- Closes the rear of a servo motor's frame, carries the rear shaft bearing and gives the encoder its seat. Sizes in mm, z rearward from the motor's mounting face.
- Frame: end face z = 137, bore 165 H6, 5 deep; outline 176 square with corners hollowed to 57.5; M8 threads on a 184 circle at 30° and every 90°.
- Steel bearing liner: 58.1 outside, z = 123 to 142, enters from the front and must stay tight at 105 °C.
- Winding guard: 157.2 across, reaches back to z = 137.8.
- Encoder plate: 90 square, 110 across its clipped corners, bears at z = 146.5; spigot 74.92, 1.7 long; three small feet bear at z = 144.5.
- Encoder screws: M3 on a 67 circle at 90°, 180° and 300°. Cover screws: M4 on a 100 circle at 45° and every 90°.
- Coupling: 38 across, turns through the middle.
- Radial load 1,830 N; IP65; 6,000 made yearly.

A thin plate with a deep bearing boss suits a gravity die: A356 at T6, with 1 mm of stock on the faces that are turned.

The spigot is 164.98 in the 165 bore, because it centres the bearing, and carries an O-ring groove. Inside it the casting is dished to 158.5, which clears the guard by about 0.6 all round. The floor there is 4.5 thick and has six radial ribs, 2.4 high, out from the boss.

The liner seat is bored to 58. Of the 0.1 of press fit, 58 × (21.5 − 11.5) × 10⁻⁶ × 85 = 0.05 goes at 105 °C and 0.05 stays. The limits, H6 on the seat and h6 on the liner, can take another 0.038, which still leaves 0.013. A shoulder at z = 142 stops the liner, and a 48 opening behind it passes the coupling.

The encoder pad is raised 0.5 above the painted face, so on that side only the pad and the bores in it need turning. Small bosses inside give the M3 and M4 screws their thread depth. The M4 holes are blind, so that no spray gets through them into the motor.

The part in build123d (millimetres):

```python
"""Rear bracket."""

import math
from build123d import *

FLANGE = 176
HALF = FLANGE / 2
POUR_STOCK = 1  # left on cast faces that are machined
POUR_R = 1.5
CORE_DRAFT = 2.5
REGISTER_PLAY = 0.02  # of the spigot, which centres the bearing in the frame
TAP_DRILL = {3: 2.5, 4: 3.3, 5: 4.2, 6: 5, 8: 6.8}
CLEAR = {3: 3.4, 4: 4.5, 6: 6.6, 8: 9}
CORD_DEPTH = 1.2
CORD_WIDTH = 2.1
FRAME_END = 137
SHOULDER = 57.5  # where the hollowed corners begin
HOLLOW_R = 15
SIDE_FLAT = 38
SIDE_DROP = 2
EDGE_R = 2
GROOVE_W = 4
GROOVE_DEPTH = 2.5
SIDE_GROOVES = (27.5, 36)
TOP_GROOVES = (34, 42, 50)  # repeated underneath
TIE_PCD = 184  # frame screws, in a pinwheel
TIE_ANGLE = 30
REAR_REGISTER = 165
SPIGOT_L = 5
REAR_END = 146
REAR_DISH = (158.5, 141.5)  # inside the spigot: diameter, floor
DISH_LEAD = 1.2
REAR_BOSS_D = 65
REAR_RIBS = (6, 4, 2.4)  # count, width, height
SCREW_BOSS_Z = 136
REAR_BEARING_Z = 123
REAR_LINER_D = 58
REAR_LINER_END = 142
REAR_BORE = 48
PAD_Z = 146.5
PAD_FLATS = 90
PAD_CLIP = 110
PAD_PCD = 100
PAD_THREAD = (7.5, 8.8)  # tapped, drilled
REGISTER_D = 75
REGISTER_Z = 144.5
BODY_PCD = 67
BODY_ANGLES = (90, 180, 300)  # uneven, so that it goes in one way only
ON = (Align.CENTER, Align.CENTER, Align.MIN)
UNDER = (Align.CENTER, Align.CENTER, Align.MAX)


def tan(degrees):
    return math.tan(math.radians(degrees))


def polar(radius, degrees):
    return radius * math.cos(math.radians(degrees)), radius * math.sin(math.radians(degrees))


def draft(height):
    """How far a cored wall leans over that height."""
    return height * tan(CORE_DRAFT)


def blend(points, closed=False):
    """Steps (end, centre of the arc or None) along points (a, b). A third number rounds that corner; a negative one chamfers it."""
    steps = []
    for k, (a, b, *size) in enumerate(points):
        here = Vector(a, b)
        if not size or not closed and k in (0, len(points) - 1):
            steps.append((here, None))
            continue
        back, ahead = ((Vector(*points[n % len(points)][:2]) - here).normalized() for n in (k - 1, k + 1))
        half = back.get_angle(ahead) / 2
        reach = size[0] / tan(half) if size[0] > 0 else -size[0]
        centre = here + (back + ahead).normalized() * math.hypot(reach, size[0]) if size[0] > 0 else None
        steps += [(here + back * reach, None), (here + ahead * reach, centre)]
    return steps


def outline(points):
    """The face inside a closed run of points, as for blend."""
    steps = blend(points, closed=True)
    with BuildSketch() as sketch:
        with BuildLine():
            for (start, _), (end, centre) in zip(steps[-1:] + steps, steps):
                if centre is not None:
                    ThreePointArc(start, centre + (start + end - centre * 2).normalized() * (start - centre).length, end)
                elif (end - start).length > 1e-6:
                    Line(start, end)
        make_face()
    return sketch.sketch


def section(*points):
    """A half section (radius, z), to be revolved about z."""
    return Plane.XZ * outline(points)


def clipped_square(flats, across, corner):
    with BuildSketch() as sketch:
        Rectangle(flats, flats)
        Circle(across / 2, mode=Mode.INTERSECT)
        fillet(sketch.vertices(), corner)
    return sketch.sketch


def bore(d, depth):
    """A flat-bottomed hole, down from the current locations."""
    Cylinder(d / 2, depth, align=UNDER, mode=Mode.SUBTRACT)


def tapped(d, thread, drilled):
    """A blind tapped hole with the drill's point, down from the current locations."""
    core = TAP_DRILL[d] / 2
    bore(d, thread)
    bore(2 * core, drilled)
    with Locations((0, 0, -drilled)):
        Cone(0, core, core / tan(70), align=UNDER, mode=Mode.SUBTRACT)


def facing_front(z):
    return Location((0, 0, z), (180, 0, 0))


def ring(inside, outside, length, edge=0):
    with BuildPart() as part:
        Cylinder(outside / 2, length, align=ON)
        Hole(inside / 2)
        if edge:
            chamfer(part.edges().filter_by(GeomType.CIRCLE), edge)
    return part.part


def ribs(count, first, r0, r1, width, z, height):
    """Radial ribs with draft that stand on the plane at z."""
    with BuildPart() as part:
        with BuildSketch(Plane.XY.offset(z)):
            with PolarLocations((r0 + r1) / 2, count, first):
                Rectangle(r1 - r0, width)
        extrude(amount=height, taper=CORE_DRAFT)
    return part.part


def spigot_groove(root, way):
    """From and to, along z, of the O-ring groove in a spigot that stands on root."""
    return sorted((root + way * 1.2, root + way * (1.2 + CORD_WIDTH)))


def frame_points(grooves=True):
    """The extruded outline: flat in the middle of each side, hollowed at the corners."""

    def groove(at):
        return [(HALF, at - GROOVE_W / 2, 0.5), (HALF - GROOVE_DEPTH, at - GROOVE_W / 2, 0.8),
                (HALF - GROOVE_DEPTH, at + GROOVE_W / 2, 0.8), (HALF, at + GROOVE_W / 2, 0.5)]

    side = [p for at in SIDE_GROOVES for p in groove(at)] if grooves else [(HALF, SIDE_FLAT, 100)]
    top = [(y, x, r) for at in TOP_GROOVES for x, y, r in groove(at)][::-1] if grooves else []
    quarter = [*side, (HALF - SIDE_DROP, SHOULDER, EDGE_R), (SHOULDER, SHOULDER, HOLLOW_R), (SHOULDER, HALF, EDGE_R), *top]
    half = quarter + [(-x, y, r) for x, y, r in quarter[::-1]]
    return half + [(-x, -y, r) for x, y, r in half]


TIES = [polar(TIE_PCD / 2, TIE_ANGLE + 90 * k) for k in range(4)]
REAR_SPIGOT = REAR_REGISTER - REGISTER_PLAY
REAR_SPIGOT_END = FRAME_END - SPIGOT_L
REAR_FACE = [(TIE_PCD / 2 + 15, FRAME_END), (REAR_SPIGOT / 2, FRAME_END), (REAR_SPIGOT / 2, REAR_SPIGOT_END, -0.5), (REAR_SPIGOT / 2 - 5, REAR_SPIGOT_END)]
REAR_LEAD = [(REAR_DISH[0] / 2 + DISH_LEAD, REAR_SPIGOT_END), (REAR_DISH[0] / 2 - 0.5, REAR_SPIGOT_END + DISH_LEAD + 0.5)]
REAR_SEAT = [(REAR_LINER_D / 2 + 5, REAR_BEARING_Z), (REAR_LINER_D / 2, REAR_BEARING_Z, -0.5), (REAR_LINER_D / 2, REAR_LINER_END),
             (REAR_BORE / 2, REAR_LINER_END), (REAR_BORE / 2, REGISTER_Z + 1)]
REAR_PAD = [(PAD_CLIP / 2 + 1, PAD_Z), (REGISTER_D / 2, PAD_Z, -0.5), (REGISTER_D / 2, REGISTER_Z), (REAR_BORE / 2 - 1, REGISTER_Z)]
PAD_SCREWS = [polar(PAD_PCD / 2, 45 + 90 * k) for k in range(4)]
BODY_SCREWS = [polar(BODY_PCD / 2, angle) for angle in BODY_ANGLES]


def rear_casting():
    face, lip, end, shoulder = (z - POUR_STOCK for z in (FRAME_END, REAR_SPIGOT_END, REAR_BEARING_Z, REAR_LINER_END))
    pad, recess = PAD_Z + POUR_STOCK, REGISTER_Z + POUR_STOCK
    seat, hole, register = (d / 2 - POUR_STOCK for d in (REAR_LINER_D, REAR_BORE, REGISTER_D))
    spigot, dish, floor, boss = REAR_SPIGOT / 2 + POUR_STOCK, REAR_DISH[0] / 2, REAR_DISH[1], REAR_BOSS_D / 2
    count, width, height = REAR_RIBS
    outside = [(REAR_SPIGOT / 2, recess), (HALF - 2.5, REGISTER_Z), (HALF - 2.5, face), (spigot + draft(SPIGOT_L), face, POUR_R), (spigot, lip)]
    inside = [(dish, lip), (dish - draft(floor - lip), floor, 2), (boss + draft(floor - end), floor, 2), (boss, end),
              (seat, end), (seat - draft(shoulder - end), shoulder, POUR_R), (hole, shoulder), (hole - draft(recess - shoulder), recess)]
    with BuildPart() as casting:
        extrude(Plane.XY.offset(face) * outline(frame_points(grooves=False)), REAR_END - face, taper=1)
        fillet(casting.edges().group_by(Axis.Z)[-1], 1.2)
        extrude(Plane.XY.offset(REAR_END) * clipped_square(PAD_FLATS, PAD_CLIP, 3), pad - REAR_END, taper=5)
        fillet(casting.faces().filter_by(Plane.XY).sort_by(Axis.Z)[-2].inner_wires().edges(), POUR_R)
        with Locations(facing_front(face)):
            bore(REAR_SPIGOT - 3, recess - face)
        revolve(section(*outside, *inside), Axis.Z)
        with Locations(facing_front(floor + 0.5)):
            add(ribs(count, 180 / count, boss - 1.5, dish + 1.5, width, 0, height + 0.5))
            fillet(casting.edges(Select.NEW), POUR_R)
            with Locations(*PAD_SCREWS):
                Cone(5, 4.6, floor + 0.5 - SCREW_BOSS_Z, align=ON)
            fillet(casting.edges(Select.NEW), POUR_R)
        with Locations(*BODY_SCREWS), Locations(facing_front(floor + 0.5)):
            Cone(4, 3.6, floor + 0.5 - SCREW_BOSS_Z, align=ON)
        revolve(section((0, recess), (register - draft(pad - recess), recess, POUR_R), (register, pad), (0, pad)), Axis.Z, mode=Mode.SUBTRACT)
    return casting.part


with BuildPart() as bracket:
    add(rear_casting())
    revolve(section(*REAR_FACE, (REAR_FACE[-1][0], 120), (REAR_FACE[0][0], 120)), Axis.Z, mode=Mode.SUBTRACT)
    revolve(section(*REAR_LEAD, (REAR_LEAD[-1][0], REAR_SPIGOT_END)), Axis.Z, mode=Mode.SUBTRACT)
    revolve(section(*REAR_SEAT, (0, REAR_SEAT[-1][1]), (0, 120), (REAR_SEAT[0][0], 120)), Axis.Z, mode=Mode.SUBTRACT)
    revolve(section(*REAR_PAD, (REAR_PAD[-1][0], 150), (REAR_PAD[0][0], 150)), Axis.Z, mode=Mode.SUBTRACT)
    with Locations((0, 0, spigot_groove(FRAME_END, -1)[0])):
        add(ring(REAR_REGISTER - 2 * CORD_DEPTH, REAR_REGISTER + 1, CORD_WIDTH), mode=Mode.SUBTRACT)
    with Locations((0, 0, PAD_Z)):
        with Locations(*TIES):
            Hole(CLEAR[8] / 2)
        with Locations(*BODY_SCREWS):
            bore(3, PAD_Z - SCREW_BOSS_Z)
        with Locations(*PAD_SCREWS):
            tapped(4, *PAD_THREAD)

result = bracket.part
```
